A welding robot's base has a cable box at the back, closed by a steel plate that carries two heavy connectors. The joint between plate and box needs a seal.

- The plate is flat, 4 mm thick, 140 × 124 mm with 6 mm corners.
- The box's machined face has a window of 108 × 92 mm with 9 mm corners, centred behind the plate.
- Four M5 screws at 124 × 108 mm, on the same centre, clamp the joint.
- It must keep out welding fume, grinding dust and oil splashes.
- The plate comes off for service, and the seal should come away whole.
- 200 are needed a year.

Both faces are flat, so a thin flat gasket is enough. I cut it from 0.8 mm NBR sheet, which stands oil. At 200 a year a laser does this without a cutting die.

The outline follows the plate and the opening follows the box's window, which leaves a band 16 mm wide. The rubber then fills the whole joint, and none of it hangs into the window where connectors pass.

The screws run through the band's corners in 5.5 mm holes. Each hole has at least 5.25 mm of rubber round it, so the seal is unbroken inside the screws and the gasket can be lifted off without tearing at a hole.

CAD program (FreeCAD, mm):

```python
"""Connector gasket."""

import FreeCAD as App
import Part
from FreeCAD import Vector

CLEARANCE = {3: 3.4, 4: 4.5, 5: 5.5, 6: 6.6, 8: 9, 10: 11, 12: 13.5, 16: 18}
GASKET_T = 0.8


def grid(width, height):
    return [(i * width / 2, j * height / 2) for i, j in ((-1, -1), (1, -1), (1, 1), (-1, 1))]


def frame(width, height, radius, thickness):
    """A plate in the shape of a rounded rectangle."""
    box = Part.makeBox(width, height, thickness, Vector(-width / 2, -height / 2, 0))
    corners = [e for e in box.Edges if abs(e.Length - thickness) < 1e-6]
    return box.makeFillet(radius, corners)


PLATE_H = 124
PLATE_RIM = 16
SOCKET_PLATE = 140  # width


def plate_spots(width):
    return grid(width - PLATE_RIM, PLATE_H - PLATE_RIM)


def box_window(width, thickness):
    return frame(width - 2 * PLATE_RIM, PLATE_H - 2 * PLATE_RIM, 9, thickness)


def passes(spots, size, thickness):
    """Round cuts that let screws of a size pass."""
    return [Part.makeCylinder(CLEARANCE[size] / 2, thickness, Vector(x, y, 0)) for x, y in spots]


plate = frame(SOCKET_PLATE, PLATE_H, 6, GASKET_T)
window = box_window(SOCKET_PLATE, GASKET_T)
rounds = passes(plate_spots(SOCKET_PLATE), 5, GASKET_T)

result = plate.cut([window] + rounds)
Part.show(result)
```
